In a lever lock, the key must draw the latch without turning the lever. Design the piece between key cylinder and retractor. Datum: lock axis at mid-door, z outward, x toward the latch.

- Cylinder: a 5 x 2 blade, the 5 along x at rest, that ends at z 38.2 and turns 60 degrees one way, counterclockwise seen from outside.
- Lever sleeve: 14 bore from z 6 up. Its own cam fills z 6 to 9. A lever catch crosses the bore above z 45.
- Retractor: pads with front faces at x 6.5, 12.4 to 16.3 either side of the axis and reaching z ±8.7, to be pushed 15.5 toward -x. It resists with about 22 N before friction. Its web fills z ±1.5, and the room round it has a radius of 17.5.
- Locking bar on the axis: 3 thick, with lugs out to 13 along x between z 3.4 and 8.8. It slides 9 outward and does not turn with the key. A spring of 7 outside diameter pushes it inward and needs a seat at z 38.

Greased, outdoors, 5,000 a year.

The difficulty is that the key's motion has to pass the locking lugs. A barrel fits the sleeve's bore, 13.8 across at its inner end. Below z 18.3 it is cut away to a single leg, which stands between the lugs. The leg's flank is laid back 64 degrees, so it can make the key's 60 degree turn without touching them.

At the leg's foot is one corner of a cam, between z 3.4 and 5.9, just under the sleeve's cam. One corner is enough, since the key draws the latch in one direction only. Its rounded tip pushes the pad back 15.5 mm in 60 degrees.

The barrel is hollow for the spring. Its floor, from z 38 to 43, seats the spring and has a 5.2 x 2.2 slot for the blade.

With only some 22 N to move, zinc is strong enough, and die casting forms leg, cam and slot in one piece. The barrel and its bore have draft, and a small flat on the cam takes the gate.

The model, in CadQuery:

```python
"""Key cam. One corner of a cam, on a leg that stands between the locking lugs and leaves them room for the key's turn."""

import math

import cadquery as cq

CAM_R = 17
CAM_X = 6.5
CAM_Z = 6
TURN = 60
BORE = 20
KEY_CAM_D, WING_Z, KEY_CAM_FLOOR, KEY_CAM_TOP, BLADE_W, BLADE_T = 13.8, 3.4, 38, 43, 5, 2
BAR_T = 3
LUG_Z = 8.8
PUSH = 9
BUTTON_SPRING = 7, 0.6, 14, 38, KEY_CAM_FLOOR - LUG_Z


def cam(height):
    """Whole roll-back cam, its flat in line with the retractor's pads; the part keeps only the corner on the leg."""
    y = math.sqrt(CAM_R**2 - CAM_X**2)
    return (
        cq.Workplane("XY", origin=(0, 0, WING_Z))
        .moveTo(CAM_X, -y)
        .threePointArc((CAM_R, 0), (CAM_X, y))
        .close()
        .extrude(height)
        .edges("|Z")
        .fillet(1.5)
    )


def leg_outline(gap):
    """Wedge between the lugs, its two sides set off from the axis by the gap."""
    angle = math.radians(TURN + 4)
    x, y = gap * math.tan(angle / 2), gap
    reach = 2 * BORE
    return [
        (x, y),
        (x + reach, y),
        (x - reach * math.cos(angle), y + reach * math.sin(angle)),
    ]


window = LUG_Z + PUSH + 0.5
leg_h = window - WING_Z
gap = BAR_T / 2 + 0.3
leg = (
    cq.Workplane("XY", origin=(0, 0, WING_Z))
    .polyline(leg_outline(gap + leg_h * math.tan(math.radians(1.5))))
    .close()
    .workplane(offset=leg_h)
    .polyline(leg_outline(gap))
    .close()
    .loft(ruled=True, combine=False)
)
around_leg = (
    cq.Workplane("XY", origin=(0, 0, WING_Z))
    .circle(CAM_R + 1)
    .extrude(leg_h)
    .cut(leg)
)

wing_h = CAM_Z - WING_Z - 0.1
wing = (
    cq.Workplane("XY", origin=(0, 0, WING_Z))
    .circle(BORE / 2)
    .extrude(wing_h)
    .union(cam(wing_h))
)

spring_h = KEY_CAM_FLOOR - WING_Z
spring_room = (
    cq.Workplane("XY", origin=(0, 0, WING_Z))
    .circle(BUTTON_SPRING[0] / 2 + 0.25 + spring_h * math.tan(math.radians(1)))
    .extrude(spring_h, taper=1)
)
blade = cq.Workplane("XY").box(
    BLADE_W + 0.2, BLADE_T + 0.2, KEY_CAM_TOP, centered=(True, True, False)
)
gate = cq.Workplane("XY", origin=(CAM_R - 1, 0, 0)).box(
    CAM_R, 3 * CAM_R, KEY_CAM_TOP, centered=(False, True, False)
)

result = (
    cq.Workplane("XY", origin=(0, 0, WING_Z))
    .circle(KEY_CAM_D / 2)
    .extrude(KEY_CAM_TOP - WING_Z, taper=0.6)
    .union(wing)
    .cut(around_leg)
    .cut(spring_room)
    .cut(blade)
    .cut(gate)  # flat for the gate
)
```
